Between a robot's iron base and the steel plate that carries its connectors, dust and splashes have to be kept out. The plate is 304 x 144 mm with 6 mm corners. The opening behind it is 260 x 104 mm with 12 mm corners and shares its centre. M6 screws pass at (±142, ±62) and (0, ±62) mm from there. Fitters take the plate off to change cables and tighten it again by feel, so the seal must survive a heavy hand; traces of grease get on it. About 400 a year are needed.

The risk is a fitter who tightens until the rubber is crushed and the plate bows between its screws. The holes are therefore 12.5 mm, not 6.6: each takes a standard M6 washer, 12 mm across and 1.6 mm thick. The sheet is 2 mm thick, so the plate comes to rest on the washers with the rubber squeezed by 0.4 mm, or 20 %, however hard the screws are turned.

The outline follows the plate and the window follows the opening. Along the top and bottom that leaves a band 20 mm wide, with 3.75 mm of rubber on either side of each hole, so the seal is unbroken inside the screws.

NBR stands the grease. The gasket is cut from sheet by laser, which needs no tool.

CAD program (CadQuery, mm):

```python
"""Plate gasket."""

import cadquery as cq


def grid(dx, dy):
    return tuple((i * dx / 2, j * dy / 2) for i, j in ((1, 1), (-1, 1), (-1, -1), (1, -1)))


TUNNEL_MOUTH = (260, 104, 92)  # the opening behind the plate: width, height, centre above the floor
PANEL = (304, 144, 6)
WASHER_6 = (6.4, 12, 1.6)
GASKET, GASKET_HOLE = 2, WASHER_6[1] + 0.5  # washers in a gasket's holes stop its squeeze at 20 %
PANEL_SCREWS = grid(284, 124) + ((0, 62), (0, -62))

thickness = GASKET

opening = (
    cq.Workplane("XY")
    .box(*TUNNEL_MOUTH[:2], thickness, centered=(True, True, False))
    .edges("|Z")
    .fillet(12)
)

result = (
    cq.Workplane("XY")
    .box(*PANEL[:2], thickness, centered=(True, True, False))
    .edges("|Z")
    .fillet(6)
    .cut(opening)
    .faces(">Z")
    .workplane(origin=(0, 0, thickness))
    .pushPoints(PANEL_SCREWS)
    .hole(GASKET_HOLE)
)
```
